- The flap closes the back of a welding gun's throat, so that molten spatter doesn't reach the pivot and conductors behind.
- Datum: the pivot axis, in the gun's middle plane.
- It is held against the front edges of two side plates, 70 mm ahead of the datum, 160 mm apart inside and 190 mm over their outsides.
- A flat steel strap presses it from the front, from 22 mm below to 20 mm above the datum, with two M6 screws 67 mm either side of the middle and 1 mm below the datum.
- Upper arm, gun shut: its underside is 43 mm above the datum as far as 100 mm ahead, then rises. It swings up and away. As caps wear and the arms spring, it shuts up to 2.7 degrees further.
- Lower arm, fixed: its top is 58 mm below the datum at 55 mm ahead, and falls to about 84 mm below at 145 mm ahead and 89 mm below at 165 mm.
- Parts being welded may brush against it.
- 150 a year.

Hot metal lands on it and car panels brush it, so it should withstand heat and give way: silicone sheet, 3 mm thick. The blank is laser-cut from part-cured sheet and finishes curing over a form, which needs no mould for 150 pieces.

At 184 mm wide it bears on both side plates and stays just inside their outer faces. The middle lies flat behind the strap, with two 6.6 mm holes for the screws. Above and below, it curls forward on a 16 mm inside radius.

The upper leg turns 86 degrees and runs on for 34 mm, nearly level. Its end is about 42 mm above the pivot, so the arm just clears it when new caps meet. As the arms spring under the weld force and the caps wear, the arm presses it down by up to 3 mm, and the silicone gives. The lower leg turns only 60 degrees and runs 100 mm, so that its edge rests on the lower arm's top about 165 mm ahead of the pivot. Left free, the edge would lie about 1 mm lower, so it presses lightly on the arm. Spatter thrown back over that arm meets the flap first, and beads that roll along the arm stop at its edge. A 74 mm straight would end about 6 mm above the arm, and beads smaller than that gap could roll under it.

The part in CadQuery (millimetres):

```python
"""Spatter flap."""

import math
import cadquery as cq

CLEAR = {3: 3.4, 4: 4.5, 5: 5.5, 6: 6.6, 8: 9, 10: 11, 12: 13.5}
FRONT_X = -70
FLAP_T, FLAP_W, FLAP_R, FLAP_SCREW_Y, FLAP_SCREW_Z = 3, 184, 16, (-67, 67), -1
FLAP_LOWER, FLAP_UPPER = (-24, 60, 100), (21, 86, 34)  # where the bend starts, its angle, the straight after it

STRAP_X = FRONT_X - FLAP_T


def make_spatter_flap():
    """Drawn free; the lower arm lifts its lower edge by about 1 mm."""
    def leg(start, angle, straight, way, radius):
        """Start, middle and end of the bend, and end of one face of a leg."""
        a, centre = math.radians(angle), STRAP_X - FLAP_R
        bend = [(centre + radius * math.cos(t), start + way * radius * math.sin(t)) for t in (0, a / 2, a)]
        end = (bend[2][0] - straight * math.sin(a), bend[2][1] + way * straight * math.cos(a))
        return [*bend, end]

    inner, outer = FLAP_R, FLAP_R + FLAP_T
    lower_in, lower_out = leg(*FLAP_LOWER, -1, inner), leg(*FLAP_LOWER, -1, outer)
    upper_in, upper_out = leg(*FLAP_UPPER, 1, inner), leg(*FLAP_UPPER, 1, outer)
    flap = (
        cq.Workplane("XZ")
        .moveTo(*lower_out[3])
        .lineTo(*lower_out[2])
        .threePointArc(lower_out[1], lower_out[0])
        .lineTo(*upper_out[0])
        .threePointArc(upper_out[1], upper_out[2])
        .lineTo(*upper_out[3])
        .lineTo(*upper_in[3])
        .lineTo(*upper_in[2])
        .threePointArc(upper_in[1], upper_in[0])
        .lineTo(*lower_in[0])
        .threePointArc(lower_in[1], lower_in[2])
        .lineTo(*lower_in[3])
        .close()
        .extrude(FLAP_W / 2, both=True)
    )
    screws = (
        cq.Workplane("YZ", origin=(STRAP_X, 0, 0))
        .pushPoints([(y, FLAP_SCREW_Z) for y in FLAP_SCREW_Y])
        .circle(CLEAR[6] / 2)
        .extrude(FLAP_T)
    )
    return flap.cut(screws)


result = make_spatter_flap()
```
